- Closes the top of a robot's hollow column in a dusty grain hall, over a turning belt pulley.
- Datum: x forward from the column's axis, z up from the top edges of its two side walls.
- The walls' outer faces stand at y ±190. Their edges are level from x −129 to 190; behind that they fall to z −13 at x −160.
- Threaded M5 holes in those edges: x −105 and 170, y ±185.
- The back wall, between the side walls, ends at z −15, with its outer face at x −154 there. The column's front is open for the belt.
- The pulley's rim comes up to z −33.
- Two lifting points lie flush with the walls' tops, so this part must come off with a hand tool before the column is hoisted.
- It carries no load but its own weight.
- Quantity: 150 a year.

Nothing loads this part, so thin sheet will do: 2 mm S235, laser-cut with its four holes and folded once. At about 2 kg, one person can lift it off.

The fold, 22° at x −130, follows the slope of the walls down to the back edge. It covers the rear corner without a second piece and stiffens the sheet across its width. Its edge stands 6 behind the back wall, so falling dust stays out; but a slot of 5 is left between the sheet and that wall's top, and drifting dust can get in there, as it can at the open front. The walls are cut up to a millimetre low along that slope, so the bend's inside radius of 2.5 doesn't hold the sheet up.

The sheet is 386 wide and stands 3 beyond each wall, so dust falls past the joint. The holes are 5.5 for M5 button screws. The sheet lies on the walls' tops, and its flat part stays 33 above the pulley.

The part in build123d (millimetres):

```python
"""Cap. The origin and x are the brief's, but here y is up, and z runs across the column toward the brief's -y."""

import math
from collections import namedtuple
from build123d import *

X = (1, 0, 0)
Y = (0, 1, 0)
Z = (0, 0, 1)
NY = (0, -1, 0)
NZ = (0, 0, -1)
DOWN = (Align.CENTER, Align.CENTER, Align.MAX)
CLEAR = {5: 5.5, 6: 6.6, 8: 9, 10: 11, 12: 13.5, 16: 17.5}  # ISO 273, medium
SINK = {5: 10, 6: 11, 8: 15, 10: 18, 12: 20, 16: 26}  # DIN 974 counterbores
K_RADIUS = 1.25  # inside bend radius over thickness
COLUMN_HALF = 190
SIDE_T = 10
COLUMN_FRONT = 230
BACK_HEAD = -160
BACK_CHAMFER = (30, 12)
FRONT_CHAMFER = (40, 60)
CAP_T, CAP_SCREW_X = 2, (-105, 170)


def pair(spacing, middle=0):
    return (middle - spacing / 2, middle + spacing / 2)


def at(x, y, z, up=Z, right=None):
    """The place whose z points along up and whose x points along right."""
    return Plane((x, y, z), right or (Y if abs(up[0]) > 0.99 else X if abs(up[2]) > 0.99 or not up[0] else Z), up).location


Holes = namedtuple("Holes", "kind d points depth way blind sink pitch", defaults=(NZ, False, None, None))


def clear(screw, points, depth, way=NZ, sink=0):
    return Holes("plain", CLEAR[screw], points, depth, way, sink=(SINK[screw], sink) if sink else None)


def core_size(row):
    """The drill of a row, and how deep its full diameter goes."""
    if row.kind == "tap":
        return round(row.d - row.pitch + 0.01, 1), row.depth + 3 * row.pitch * row.blind
    return round(row.d - 0.2 if row.d <= 13 else row.d - 0.5, 1) if row.kind == "ream" else row.d, row.depth


def drill(table):
    """Cuts a hole table into the piece that is being built."""
    for row in table:
        core, deep = core_size(row)
        with Locations(*[at(*p, tuple(-v for v in row.way)) for p in row.points]):
            Cylinder(row.d / 2, row.depth, align=DOWN, mode=Mode.SUBTRACT)
            if row.sink:
                Cylinder(row.sink[0] / 2, row.sink[1], align=DOWN, mode=Mode.SUBTRACT)
            if row.blind:
                Cylinder(core / 2, deep, align=DOWN, mode=Mode.SUBTRACT)
                with Locations((0, 0, -deep)):
                    Cone(0, core / 2, 0.3 * core, align=DOWN, mode=Mode.SUBTRACT)


def folded(path, thick, radius=None, plane=Plane.XY):
    """The section of a bent sheet. path: its corners on one face; the metal lies to the left of the way."""
    radius = radius or K_RADIUS * thick
    ways = [(Vector(b) - Vector(a)).normalized() for a, b in zip(path, path[1:])]
    lefts = [Vector(-w.Y, w.X) for w in ways]
    with BuildSketch(plane) as section:
        with BuildLine():
            ends = []
            for off in (0, thick):
                here = first = Vector(path[0]) + lefts[0] * off
                for k, corner in enumerate(path[1:-1]):
                    turn = math.atan2(ways[k].cross(ways[k + 1]).Z, ways[k].dot(ways[k + 1]))
                    back = (radius + thick * (turn > 0)) * math.tan(abs(turn) / 2)
                    start, stop = Vector(corner) - ways[k] * back + lefts[k] * off, Vector(corner) + ways[k + 1] * back + lefts[k + 1] * off
                    Line(here, start)
                    TangentArc(start, stop, tangent=ways[k])
                    here = stop
                ends.append((first, Vector(path[-1]) + lefts[-1] * off))
                Line(here, ends[-1][1])
            for a, b in zip(*ends):
                Line(a, b)
        make_face()
    return section.sketch


CAP_PATH = ((BACK_HEAD, -BACK_CHAMFER[1]), (BACK_HEAD + BACK_CHAMFER[0], 0), (COLUMN_FRONT - FRONT_CHAMFER[0], 0))
CAP_HOLES = [clear(5, [(x, CAP_T, z) for x in CAP_SCREW_X for z in pair(2 * COLUMN_HALF - SIDE_T)], CAP_T, NY)]

with BuildPart() as cap:
    extrude(folded(CAP_PATH, CAP_T), COLUMN_HALF + 3, both=True)
    drill(CAP_HOLES)

result = cap.part
```
